For a freezer's outer door, 826 x 1,520 mm, we need the outer skin: front and four sides. A plastic frame closes the rear, its face 104 mm behind the front and its 2.5 mm flange covering the skin's rim. Foam then fills the door in a fixture, lower edge uppermost, and bonds to everything.

Positions are from the front's centre, x towards the hinges, depth from the front. M6 screws pass into steel bars inside. Hinge side: heights 640 and -590, depths 40 and 72. Latch side: heights -5 and 90, depths 24 and 56. A cable socket with an M16 thread is on the hinge side, height -670, depth 55.

Through the front pass a 26 mm sleeve at (-272, 12), a 12 mm sleeve at (-397, 50) and a grommet for a 14 mm hole at (-190, 50). The door weighs about 40 kg. Its outside is wiped with ethanol. Build rate: 1,500 a year.

Bonded to foam, a thin skin is stiff, and the bars inside take the hinge and latch screws. So 1 mm DC01 will do, laser-cut, folded into a tray, welded and powder coated. At this volume a press tool for a part this large isn't warranted.

The sides are 101.5 mm deep. They stop under the frame's 2.5 mm flange, so painted steel never reaches the cold sealing face. The corners are drawn with a 1 mm open seam between the sides and a 2 mm square notch at the front. Both must be welded shut over the full depth, to keep foam in.

Foaming adds three holes in the lower edge, which is on top in the fixture: a 25 mm fill hole in the middle and 2 mm vents 380 mm either side, near the corners, where air collects last. They lie at mid-depth and are out of sight in use.

Screw holes are 6.6 mm. The sleeves get 0.2 mm of clearance, 26.2 and 12.2 mm, the grommet 14 mm and the socket 16.2 mm.

CAD program (OpenSCAD, mm):

```openscad
// Door pan. x runs towards the hinges and z up from the front's centre;
// the front lies at y = -118, so depth from the front is y + 118.

$fn = 96;

BOTH = [-1, 1];
WIDTH = 826;
BODY_H = 1520;
SKIN = 1;
HW = WIDTH / 2;
HH = BODY_H / 2;
FILL_D = 25;
VENT_D = 2;
DOOR_FILL_Y = -67;
VENTS = [760, 1460];
SCREW_PITCH = 32;
DOOR_IN = -14;
DOOR_OUT = -118;
BREAKER_T = 2.5;
HINGE_T = 10;
HINGE_Z = 615;
HINGE_SCREW = 68;
BARREL_D = 26;
BARREL_H = 47;
BUSH_FLANGE = 3;
HINGE = [HW + HINGE_T + BARREL_D / 2, 6];
VALVE = [-272, 12];  // place of the 26 mm sleeve
VALVE_D = 22;
GROMMET = [-190, 50];
DOOR_PLUG = [-63, -670];
SWITCH = [-397, 50];
SENSOR_D = 10;
GROMMET_D = 14;
VALVE_HOLE = VALVE_D + 4 + 0.2;
SENSOR_HOLE = SENSOR_D + 2 + 0.2;
PLATE_SCREW_Y = -78;
PLATE_SCREW_Z = [-5, 90];
eps = 0.01;

// Rotations that point a cylinder along each way
RIGHT = [0, 90, 0];
LEFT = [0, -90, 0];
BACK = [-90, 0, 0];
UP = [0, 0, 0];

LEAF_Z = (BUSH_FLANGE + BARREL_H) / 2;
DOOR_PADS = [for (s = BOTH) [HINGE[1] - HINGE_SCREW, s * HINGE_Z + LEAF_Z]];
LATCH_PADS = [for (z = PLATE_SCREW_Z) [PLATE_SCREW_Y, z]];

function screws(pads) = [for (p = pads, s = BOTH) [p[0] + s * SCREW_PITCH / 2, p[1]]];
DOOR_SCREWS = screws(DOOR_PADS);
LATCH_SCREWS = screws(LATCH_PADS);

function arc(centre, r, from, to, n = 24) =
    [for (i = [0 : n]) let (a = from + (to - from) * i / n) centre + r * [cos(a), sin(a)]];

module holes(d, points, way, depth = 6) {
    for (p = points)
        translate(p) rotate(way) translate([0, 0, -eps])
            cylinder(d = d, h = depth + eps);
}

// Section of a sheet that is open to +y, bent at a radius of one thickness.
module folded(xs, ys, t) {
    a = [xs[0] + 2 * t, ys[0] + 2 * t];
    b = [xs[1] - 2 * t, ys[0] + 2 * t];
    polygon(concat(
        [[xs[0], ys[1]]],
        arc(a, 2 * t, 180, 270),
        arc(b, 2 * t, 270, 360),
        [[xs[1], ys[1]], [xs[1] - t, ys[1]]],
        arc(b, t, 360, 270),
        arc(a, t, 270, 180),
        [[xs[0] + t, ys[1]]]
    ));
}

// A pan that is open to +y; its corners have seams one thickness wide, to be welded shut.
module tray(xs, ys, zs, t) {
    translate([0, 0, zs[0] + 2 * t])
        linear_extrude(zs[1] - zs[0] - 4 * t) folded(xs, ys, t);
    translate([xs[1] - 2 * t, 0, 0]) rotate([0, -90, 0])
        linear_extrude(xs[1] - xs[0] - 4 * t) folded(zs, ys, t);
    for (x = [xs[0], xs[1] - t])
        translate([x, ys[0] + 2 * t, zs[0] + t])
            cube([t, ys[1] - ys[0] - 2 * t, zs[1] - zs[0] - 2 * t]);
}

difference() {
    tray([-HW, HW], [DOOR_OUT, DOOR_IN - BREAKER_T], [-HH, HH], SKIN);
    holes(6.6, [for (p = DOOR_SCREWS) [HW, p[0], p[1]]], LEFT);
    holes(6.6, [for (p = LATCH_SCREWS) [-HW, p[0], p[1]]], RIGHT);
    holes(16.2, [[HW, DOOR_PLUG[0], DOOR_PLUG[1]]], LEFT);
    for (h = [[VALVE_HOLE, VALVE], [SENSOR_HOLE, SWITCH], [GROMMET_D, GROMMET]])
        holes(h[0], [[h[1][0], DOOR_OUT, h[1][1]]], BACK);
    holes(FILL_D, [[0, DOOR_FILL_Y, -HH]], UP);
    holes(VENT_D, [for (s = BOTH) [s * VENTS[0] / 2, DOOR_FILL_Y, -HH]], UP);
}
```
